We need the rotating top of a drone's outrunner motor: it joins the magnet ring to the shaft and carries the propeller. From the upper bearing's inner ring, on which it rests, the windings reach up 6 mm, the magnet ring (140 mm outside, 136 mm bore) ends at 7 mm and the magnets in its bore at 2 mm, and the propeller's flat plate lies at 27 mm, held by four M6 screws on a 22 × 26 mm rectangle; the shaft is 15.04 mm where it is pressed in and has a wider head above. The magnets run only 0.5 mm from the stator, at up to 2,600 rpm, with 440 N of lift and 30 N m of torque, and cooling air must get through. Yearly need: 32,000.

A 0.5 mm air gap leaves little for eccentricity, so the shaft's bore and the magnet ring's seat are turned in one chucking. The rest is die-cast A380, which forms vents, hub and posts in one shot.

The bore grips the shaft over nearly all of the 27 mm between bearing and propeller. The shaft's head bears on the top face, so lift doesn't depend on the press fit. The magnet ring is glued on a 136 mm spigot 4 mm high and butts on a shoulder.

The web is 3 mm thick and clears the windings by 2 mm. Ten windows leave ten spokes about 10 mm wide and 25 mm long. At peak torque each takes 30 N m / 36 mm / 10 = 83 N, which bends it to about 23 MPa.

Four posts, 12 mm at the foot, merge with the hub and bring the screws' pull into it. Their M6 threads are 13 mm deep.

CAD program (build123d, mm):

```python
"""Motor bell. z = 0 is the motor's underside, 41 mm below the face that rests on the bearing's inner ring."""

import math
from collections import namedtuple
from build123d import *

SIDES = (1, -1)
PITCH = {3: 0.5, 4: 0.7, 5: 0.8, 6: 1.0, 8: 1.25, 12: 1.0, 20: 1.0}
MOTOR_D = 140
MOTOR_TOP = 52
SHAFT_D = 15
BEARING_W = 9
BEARING_Z = (0, 32)
RING_BORE = 136
RING_TOP = 48
HUB_Z = 68
HUB_SCREWS = [(a * 11, b * 13) for a in SIDES for b in SIDES]
CUT = Mode.SUBTRACT
Bore = namedtuple("Bore", "at along d depth kind", defaults=["drill"])  # kind: drill, ream, tap (through) or blind (tapped)
DOWN = (0, 0, -1)


def tan(degrees):
    return math.tan(math.radians(degrees))


def polar(radius, degrees, about=(0, 0)):
    return about[0] + radius * math.cos(math.radians(degrees)), about[1] + radius * math.sin(math.radians(degrees))


def outline(corners, inset=0):
    """A face inside the corners (u, v) or (u, v, radius), with its rim moved in by inset."""
    spots = [Vector(*c[:2]) for c in corners]
    inset *= math.copysign(1, sum(a.cross(b).Z for a, b in zip(spots, spots[1:] + spots[:1])))
    bends = []
    for k, corner in enumerate(corners):
        come, go = (spots[k] - spots[k - 1]).normalized(), (spots[(k + 1) % len(spots)] - spots[k]).normalized()
        turn = math.atan2(come.cross(go).Z, come.dot(go))
        left = Vector(0, 0, 1).cross(come + go).normalized()
        tip = spots[k] + left * (inset / math.cos(turn / 2))
        radius = max(corner[2] - math.copysign(1, turn) * inset, 0.3) if any(corner[2:]) else 0
        reach = radius * abs(math.tan(turn / 2))
        bends.append((tip - come * reach, tip + left * math.copysign(radius / math.cos(turn / 2) - radius, turn), tip + go * reach))
    edges = []
    for bend, after in zip(bends, bends[1:] + bends[:1]):
        if (bend[2] - bend[0]).length > 1e-6:
            edges.append(Edge.make_three_point_arc(*bend))
        if (after[0] - bend[2]).length > 1e-6:
            edges.append(Edge.make_line(bend[2], after[0]))
    return Face(Wire(edges))


def pad(corners, start, end, draft=0, at=Plane.XY, inset=0, mode=Mode.ADD):
    """Extrudes an outline from start to end along the plane's normal; with draft it narrows on the way."""
    first = at.offset(start) * outline(corners, inset)
    if draft:
        return loft([first, at.offset(end) * outline(corners, inset + abs(end - start) * tan(draft))], ruled=True, mode=mode)
    return extrude(first, end - start, at.z_dir, mode=mode)


def turned(profile, at=Plane.XY, mode=Mode.ADD, arc=360):
    """Revolves corners (radius, height) about the plane's normal."""
    return revolve(Plane(at.origin, at.x_dir, -at.y_dir) * outline(profile), Axis(at.origin, at.z_dir), arc, mode=mode)


def post(d, start, end, draft=0, spots=((0, 0),), at=Plane.XY, mode=Mode.ADD):
    """Round bosses or holes, d across at start."""
    side = [(0, start), (d / 2, start), (d / 2 - abs(end - start) * tan(draft), end), (0, end)]
    one = Solid.revolve(Plane.XZ * outline(side), 360, Axis.Z)
    add([at.location * Pos(*spot) * one for spot in spots], mode=mode)


def drill_size(hole):
    """Diameter and full-size depth of the drill that starts a hole."""
    if hole.kind in ("tap", "blind"):
        return round(hole.d - PITCH[hole.d], 2), hole.depth + (3 * PITCH[hole.d] if hole.kind == "blind" else 0)
    return hole.d, hole.depth


def drill(holes):
    tools = []
    for hole in holes:
        d, depth = drill_size(hole)
        thread = [(hole.d / 2, hole.depth), (d / 2, hole.depth), (d / 2, depth)] if hole.kind == "blind" else [(hole.d / 2, depth)]
        side = [(0, -0.5), (hole.d / 2, -0.5), *thread, (0, depth + 0.3 * d)]
        tools.append(Plane(hole.at, z_dir=hole.along) * Solid.revolve(Plane.XZ * outline(side), 360, Axis.Z))
    add(tools, mode=CUT)


BASE_TOP = BEARING_Z[1] + BEARING_W
BELL_HOLES = [Bore((x, y, HUB_Z), DOWN, 6, 13, "blind") for x, y in HUB_SCREWS]


def motor_bell(stock):
    """The vented top of the rotor, with a hub for the shaft and four posts for the propeller."""
    r, bore, skirt = MOTOR_D / 2, SHAFT_D / 2, RING_BORE / 2
    hole = [(bore - 0.3, HUB_Z + stock), (bore - 0.9, MOTOR_TOP - 3), (bore - 0.4, BASE_TOP - stock)] if stock else [(bore, HUB_Z), (bore, BASE_TOP)]
    with BuildPart() as bell:
        turned([(10, BASE_TOP - stock), (10.6, MOTOR_TOP - 3), (skirt - 2.4, MOTOR_TOP - 3), (skirt - 2, RING_TOP - 4), (skirt + stock, RING_TOP - 4), (skirt + 1.5 * stock, RING_TOP - stock),
                (r, RING_TOP - stock), (r - 0.1, MOTOR_TOP, 1.8), (13.4, MOTOR_TOP), (13, HUB_Z + stock), *hole])
        post(12, MOTOR_TOP - 1, HUB_Z + stock, 2, HUB_SCREWS)
        if stock:
            post(4.6, HUB_Z + stock, MOTOR_TOP + 2, 2, HUB_SCREWS, mode=CUT)
        for k in range(10):
            pad([(*polar(radius, 36 * k + turn), 3) for radius, turn in ((36, -10), (61, -13), (61, 13), (36, 10))], MOTOR_TOP - 3, MOTOR_TOP, -5, mode=CUT)
    return bell.part


blank = motor_bell(0)
holes = BELL_HOLES

with BuildPart() as piece:
    add(blank)
    drill(holes)

result = piece.part
```
